Cover the drives of a robot's lower arm. Datum: the quill's axis on the arm's upper rim, x toward the elbow.

- The rim's half width: 0 at x = -45, 32 at -28, 47 at 0, 58 at 40, 62 at 90, 61 at 137.
- M4 screws come up from below at (23, ±43) and (158, ±49).
- Inside: the quill, Ø25 at its upper end, rises to 203 mm. Two motors, 40 mm square, stand at (107, -24) and (118, 22), 94 and 98 mm high.
- Behind, a fixed tube has its flat front at x = 150. Its foot, 9 mm high, fills |y| < 43 from there, and the full width from x = 165. A plate on the tube, 87 mm wide and up to 46 high, can close a gap there.
- Another arm passes over at 214 mm. The housing of its joint hangs round the tube's top, down to 177 mm and forward to x = 124, and stays there when that arm swings.
- It comes off with tube and motors in place, the quill then lowered to 50 mm and the other arm swung clear.
- White; 800 a year.

Only the quill needs the height, so the cover is a hump with a narrow tower. The hump rises to 114 mm over the motors, and the tower to 211, 3 mm under the passing arm. A shape this free is moulded, in white PC-ABS with a 2.5 mm wall. The tower's sides lean by 2.6° or more, so that the deep core draws.

The tube stops the cover from sliding back, and the motors stop it from sliding forward. The joint's housing lets it rise by only 63 mm, too little to lift it over the motors. So its back has a notch, 88 mm wide and 42 high. Lifted by 60 mm, the notch's edge is at 102, over the motors. One motor reaches y = -44, and the notch's leaning side would catch it by 0.4 mm. So the cover is moved 1 mm toward that side, and then comes off forward. The tube's plate closes the notch, but for 0.5 mm at its lower corners.

The front screws would need bosses about 90 mm deep. Instead short bosses end 65 mm over the rim, and bought pillars bridge the rest. The rear screws hold two low aprons beside the tube's foot. All four bosses take M4 inserts, pressed in hot.

The model, in CadQuery:

```python
"""Tower cover."""

import math
import cadquery as cq

ARM = 175  # shoulder to elbow, and elbow to quill
WALL = 2.5
DRAFT = 1.5


def both(*spots):
    """Each spot, and its twin on the other side of the arm."""
    return [(x, side * y) for x, y in spots for side in (1, -1)]


TUBE_FLAT = 25
FOOT_T = 9
SEAM = [(-45, 0, 0), (-41, 16, 0), (-28, 32, 0), (0, 47, 0), (40, 58, 0), (90, 62, 0), (137, 61, 0), (175, 57, 0), (201, 49, 0), (218, 30, 0), (224, 0, 0)]
STATIONS = [sum(math.dist(a, b) for a, b in zip(SEAM[:i], SEAM[1 : i + 1])) for i in range(len(SEAM))]
COVER_SCREWS = both((23, 43), (158, 49))
COVER_RIM = SEAM[:7] + [(148, 48, 0), (148, 0, 0)]
COVER_WAIST = [(-42, 0, 38), (-38, 15, 38), (-27, 30, 40), (0, 45, 46), (40, 56, 57), (90, 60, 68), (136, 59, 74), (146, 47, 74), (146, 0, 74)]
COVER_EDGE = [(-41, 0, 66), (-37, 14, 67), (-26, 28, 71), (0, 39, 81), (40, 48, 94), (90, 51, 104), (135, 49, 111), (145, 38, 113), (145, 0, 114)]
TOWER_ANGLES = (0, 24, 48, 78, 112, 138, 155, 163, 180)
TOWER_FOOT = (68, 69, 73, 83, 95, 100, 102, 103, 103)
TOWER_FLARE = (0.4, 1, 2, 4, 6, 8, 9, 9, 9)
TOWER_X, TOWER_TOP, TOWER_CROWN = 9, 206, 5
TOWER_LONG, TOWER_WIDE, TOWER_LEAN = 35, 26, (0.1, 0.045)
APRON = [(134, 44), (162, 44), (164, 46), (164, 58), (134, 60)]
NOTCH_W, NOTCH_H = 88, 42  # the cover's back passes over the motors by this notch, which a plate on the tube closes
BOSS_R = 4.6
INSERT_D = 5
INSERT_L = 6
PILLAR_L = 65


def mirrored(line):
    return [(x, -y, z) for x, y, z in line]


def inset(line, by, drop=0.0):
    """A half line moved inward and down."""
    ring, moved = mirrored(line[1:2]) + list(line) + mirrored(line[-2:-1]), []
    for a, p, b in zip(ring, ring[1:], ring[2:]):
        u, v = (cq.Vector(n[0] - m[0], n[1] - m[1], 0).normalized() for m, n in ((a, p), (p, b)))
        t = (u + v).normalized()
        moved.append((p[0] + by * t.y / t.dot(u), p[1] - by * t.x / t.dot(u), p[2] - drop))
    return moved


def spline(points, **options):
    return cq.Edge.makeSpline([cq.Vector(p) for p in points], **options)


def skinned(*bands):
    """A solid lofted band by band: smooth within a band, creased from one to the next."""
    # the level faces that close a band are left out
    faces = [face for band in bands for face in cq.Solid.makeLoft(band).Faces() if face.BoundingBox().zlen > 0.1]
    bottom, top = (cq.Face.makeFromWires(wire) for wire in (bands[0][0], bands[-1][-1]))
    return cq.Solid.makeSolid(cq.Shell.makeShell([bottom, *faces, top])).fix()


def cover_line(line):
    flank, (corner, back, middle) = line[:7], line[6:]
    far_corner, far_back = mirrored([corner, back])
    nose = spline(mirrored(flank[:0:-1]) + flank, parameters=[-s for s in STATIONS[6:0:-1]] + STATIONS[:7])
    return cq.Wire.assembleEdges([
        nose,
        cq.Edge.makeLine(cq.Vector(corner), cq.Vector(back)),
        spline([back, middle, far_back]),
        cq.Edge.makeLine(cq.Vector(far_back), cq.Vector(far_corner)),
    ])


def tower_line(heights, flares, size, wall):
    """An oval round the tower, with a height and a flare at each of its angles, in the same four stretches as the cover's lines."""
    line = []
    for angle, z, flare in zip(TOWER_ANGLES, heights, flares):
        long, wide = (size * (half + lean * max(TOWER_TOP - z, 0) + flare - wall) for half, lean in zip((TOWER_LONG, TOWER_WIDE), TOWER_LEAN))
        line.append((TOWER_X - long * math.cos(math.radians(angle)), wide * math.sin(math.radians(angle)), z - wall))
    oval = spline(mirrored(line[:0:-1]) + line[:-1], periodic=True, parameters=[-a for a in TOWER_ANGLES[:0:-1]] + list(TOWER_ANGLES))
    a, b = TOWER_ANGLES[6:8]
    stretches = [[start + (end - start) * k / n for k in range(n + 1)] for start, end, n in ((-a, a, 24), (a, b, 2), (b, 360 - b, 4), (360 - b, 360 - a, 2))]
    return cq.Wire.assembleEdges([
        spline([oval.positionAt((t + 180) % 360 - 180, mode="parameter") for t in angles], parameters=angles)
        for angles in stretches
    ])


def cover_form(wall=0.0):
    """Hump and tower as one skin; with a wall, the room in them."""
    rim, waist, edge = (cover_line(inset(line, wall, drop)) for line, drop in ((COVER_RIM, bool(wall)), (COVER_WAIST, wall / 4), (COVER_EDGE, wall)))
    blend = [tower_line([z + (f + 3) * up for z, f in zip(TOWER_FOOT, TOWER_FLARE)], [f * out for f in TOWER_FLARE], 1, wall) for out, up in ((1, 0), (0.5, 0.2), (0.15, 0.55), (0, 1.1))]
    count = len(TOWER_ANGLES)
    dome = [tower_line([TOWER_TOP + TOWER_CROWN * up] * count, [0] * count, size, wall) for size, up in ((1, 0), (0.8, 0.4), (0.5, 0.78), (0.15, 1))]
    return cq.Workplane(obj=skinned([rim, waist], [waist, edge], [edge, blend[0]], blend, [blend[-1], dome[0]], dome))


def apron(side):
    return cq.Workplane("XY").polyline([(x, side * y) for x, y in APRON[::side]]).close()


def cover_outside():
    outside = cover_form()
    for side in (1, -1):
        outside = outside.union(apron(side).extrude(FOOT_T, taper=DRAFT))
    return outside


def cover_room():
    """The front bosses hang from the cover's shoulders, and stand on pillars."""
    height = COVER_EDGE[4][2] - PILLAR_L
    hole = (
        cq.Workplane("XZ")
        .polyline([(0, 0), (INSERT_D / 2, 0), (INSERT_D / 2, INSERT_L + 0.5), (INSERT_D / 2 - 0.4, height), (0, height)])
        .close()
        .revolve(360, (0, 0, 0), (0, 1, 0))
    )
    room = cover_form(WALL)
    for x, y in COVER_SCREWS[:2]:
        boss = (
            cq.Workplane("XY", origin=(x, y + math.copysign(6, y), PILLAR_L))
            .slot2D(12 + 2 * BOSS_R, 2 * BOSS_R, 90)
            .extrude(height, taper=-0.6)
            .cut(hole.translate((x, y, PILLAR_L)))
        )
        room = room.cut(boss)
    for side, (x, y) in zip((1, -1), COVER_SCREWS[2:]):
        boss = cq.Workplane(obj=cq.Solid.makeCone(BOSS_R, BOSS_R + 0.2, FOOT_T, cq.Vector(x, y, 0)))
        pocket = apron(side).offset2D(-WALL, "intersection").extrude(FOOT_T - WALL, taper=DRAFT).cut(boss)
        bore = cq.Workplane("XY", origin=(x, y, 0)).circle(INSERT_D / 2).extrude(INSERT_L + 0.5)
        room = room.union(pocket).union(bore)
    return room


def cover_notch():
    half, top = NOTCH_W / 2, NOTCH_W / 2 - NOTCH_H * math.tan(math.radians(DRAFT))
    return (
        cq.Workplane("YZ", origin=(ARM - TUBE_FLAT, 0, 0))
        .polyline([(-half, -1), (half, -1), (top, NOTCH_H), (-top, NOTCH_H)])
        .close()
        .extrude(-10)
        .edges("|X and >Z")
        .fillet(3)
    )


result = cover_outside().cut(cover_room()).cut(cover_notch())
```
